- Sits in the front end of each hollow leg of a wheeled training console. It holds a castor and serves as ballast.
- Datum: the castor's axis at the top of the leg's 3 mm floor sheet; y runs back.
- Fixing: welded to that sheet before the leg's walls and roof go on.
- Castor: M12 stem, standing 17 mm above the sheet. It brings up to 1,000 N, 30 mm off its axis.
- Tray lock under the sheet: four M5 screws that reach 8 mm above it, at y 94 and 126, and 40 and 70 mm from the axis toward the console's middle. The other leg is a mirror image.
- Room: side walls at x ±88.5; front wall at y -64.5 with 43.5 mm corner radii; a roof 46.7 mm up at the axis, falling 17 mm per 100 mm forwards.
- Ballast: at least 8 kg, its centre no more than 60 mm behind the axis.
- Dry, indoors. 60 a year.

Ballast in a shallow space calls for dense material in a plain block, so I saw it from mild steel flat bar. At 160 x 170 x 40 mm it weighs 160 x 170 x 40 x 7.85e-6 = 8.5 kg.

The sloping roof sets the height. Hot-rolled bar of 40 mm may be 1 mm thicker. If the block started 36 mm ahead of the castor, 40.6 mm would be free, and such a bar would foul the roof by 0.4 mm. So it starts 28 mm ahead, where 41.9 mm are free. Its centre lies 57 mm behind the axis. At 160 mm wide, its square front corners clear the leg's rounded ones by about 8 mm.

The M12 thread runs right through and takes all 17 mm of the stem. The M5 holes are blind, with 10 mm of thread for the 8 mm that the screws reach. I drill eight of them, four on each side, although each leg uses only four. One block then suits both legs.

The part in CadQuery (millimetres):

```python
"""Toe block."""

import cadquery as cq

SIDES = (-1, 1)  # left, right


def grid(us, vs):
    return [(u, v) for u in us for v in vs]


CASTOR_Y = (-472, 170)
TOE_BLOCK, TOE_NOSE = (160, 170, 40), 28  # it reaches so far ahead of the castor's stem
LATCH = (-362, 95)
LATCH_ROWS = (40, 70)
LATCH_PITCH = 32
LATCH_THREAD = 10
LATCH_HOLES = grid([s * x for s in SIDES for x in LATCH_ROWS], [LATCH[0] + s * LATCH_PITCH / 2 for s in SIDES])  # on both sides, so that sole and toe block suit either leg


def make_toe_block():
    """Carries a front castor and the tray lock, and serves as ballast."""
    wide, deep, high = TOE_BLOCK
    toe = cq.Workplane("XY", origin=(0, -TOE_NOSE, 0)).box(wide, deep, high, centered=(True, False, False))
    toe = toe.cut(cq.Workplane("XY").circle(12 / 2).extrude(high))  # M12 for the castor's stem
    latch_hole = (
        cq.Workplane("XZ")
        .polyline([(0, 0), (2.5, 0), (2.5, LATCH_THREAD), (2.1, LATCH_THREAD), (2.1, LATCH_THREAD + 3), (0, LATCH_THREAD + 4.3)])
        .close()
        .revolve(360, (0, 0), (0, 1))
    )  # M5
    for x, y in LATCH_HOLES:
        toe = toe.cut(latch_hole.translate((x, y - CASTOR_Y[0], 0)))
    return toe


result = make_toe_block()
```
